Needed: the plate that holds the left sprocket's spindle and its motor on a tracked chassis; 100 a year. Datum: sprocket axis; x rearward, y up, z outboard from the spindle's seat, in mm.
- Spindle flange, 170 diameter, 16 thick, on z 0: spigot 114.3, twelve M8 screws on 148, fitted from inboard.
- Motor flange on z −15: same spigot, M10 screws from inboard at (±79, ±79). It covers the spindle's screws.
- Two ribs, 15 thick, at y −36 and 13, join the outboard face at z 10, from x −319 to −96. They come from a side beam that ends at x −168 and spans y −76.5 to 43.5.
- A road wheel's M16 nut at (−255, −62.5) must be reached from inboard with a socket.
- Track pull up to 13.4 kN forward at z 102; reaction torque up to 1,110 N·m, with the motor's brake on.
- Floor at y −177.5; keep 45 clear.
- The track runs round the sprocket from z 2 outboard, its inner face at radius 140, and on forward at y ±140.

Spindle and motor must share one axis, so a single 114.3 mm bore centres both. The blank is laser-cut from 25 mm S355, which welds to the ribs; bore, pocket and screw seats are milled.

The seat and the motor's face lie only 15 mm apart. The plate is therefore 25 mm thick, with a 172 mm pocket, 10 mm deep, for the spindle's flange. The track pull bends it by 13.4 kN × 0.102 m = 1.4 kN·m. Where the ribs end, the plate is about 185 mm high, so the stress is about 70 MPa. At 15 mm throughout it would be about 200 MPa, and the sprocket would lean more.

The spindle's screw heads are sunk 8.5 mm, below the motor's flange. Friction under them holds about 12 × 17 kN × 0.12 × 74 mm = 1.8 kN·m, against a reaction of 1.1 kN·m.

The round end has a radius of 123 mm, enough to surround the motor's screws while leaving 54 mm above the floor and 17 mm to the track. A 38 mm notch admits the socket.

The part in CadQuery (millimetres):

```python
"""Left drive plate."""

import math
import cadquery as cq

SIDES = (-1, 1)
CLEAR = {3: 3.4, 4: 4.5, 5: 5.5, 6: 6.6, 8: 9, 10: 11, 16: 17}  # clearance holes
AXLE_X, AXLE_Z = 704, 177.5  # sprocket's axis; AXLE, ROAD, BEAM and DRIVE_FRONT count x from the chassis's middle and z from the floor
ROAD_X, ROAD_Z = (-433, -233, -33, 208, 449), 115
BEAM_LOW = 101
BEAM_TOP = 221
BEAM_END = 536
DRIVE_T = 15
DRIVE_R = 123
DRIVE_FRONT = 385
DRIVE_PLATE, DRIVE_POCKET_D, NUT_NOTCH = 25, 172, 38  # round the seat the plate is thicker, toward the track
POCKET = DRIVE_PLATE - DRIVE_T
SPIGOT_D = 114.3
SPINDLE_PCD = 148
SPINDLE_SCREWS = 12
MOTOR_BOLT = 79


def polar(r, angle):
    return r * math.cos(math.radians(angle)), r * math.sin(math.radians(angle))


SPINDLE_HOLES = [polar(SPINDLE_PCD / 2, (k + 0.5) * 360 / SPINDLE_SCREWS) for k in range(SPINDLE_SCREWS)]
MOTOR_HOLES = [(s * MOTOR_BOLT, t * MOTOR_BOLT) for s in SIDES for t in SIDES]
SPINDLE_SEAT = 8.5  # the screws' heads lie under the motor's flange


def make_left_drive_plate():
    """Carries the spindle in a pocket whose floor is z = 0, and the motor on its inner face; one bore centres both."""
    front, waist, half = DRIVE_FRONT - AXLE_X, BEAM_END - AXLE_X, BEAM_TOP - AXLE_Z
    low, nut = BEAM_LOW - AXLE_Z, (ROAD_X[-1] - AXLE_X, ROAD_Z - AXLE_Z)
    upper, lower = [
        polar(DRIVE_R, math.degrees(math.atan2(y, waist) - s * math.acos(DRIVE_R / math.hypot(waist, y))))
        for y, s in ((half, 1), (low, -1))
    ]
    plate = (
        cq.Workplane("XY", origin=(0, 0, -DRIVE_T))
        .moveTo(*upper)
        .lineTo(waist, half)
        .lineTo(front, half)
        .lineTo(front, low)
        .lineTo(waist, low)
        .lineTo(*lower)
        .threePointArc((DRIVE_R, 0), upper)
        .close()
        .pushPoints([(0, 0)])
        .circle(SPIGOT_D / 2)
        .pushPoints(MOTOR_HOLES)
        .circle(10 / 2)
        .extrude(DRIVE_PLATE)
    )
    # lets a socket reach the last road wheel's nut
    notch = (
        cq.Workplane("XY", origin=(nut[0], low, -DRIVE_T))
        .slot2D(2 * (nut[1] - low) + NUT_NOTCH, NUT_NOTCH, 90)
        .extrude(DRIVE_PLATE)
    )
    pocket = cq.Workplane("XY").circle(DRIVE_POCKET_D / 2).extrude(POCKET)
    return (
        plate.cut(notch)
        .cut(pocket)
        .faces("<Z")
        .workplane(origin=(0, 0, -DRIVE_T))
        .pushPoints(SPINDLE_HOLES)
        .cboreHole(CLEAR[8], 2 * 7, SPINDLE_SEAT)
        .edges("%CIRCLE")
        .filter(lambda e: abs(e.radius() - SPIGOT_D / 2) < 0.01)
        .chamfer(0.8)
    )


result = make_left_drive_plate()
```
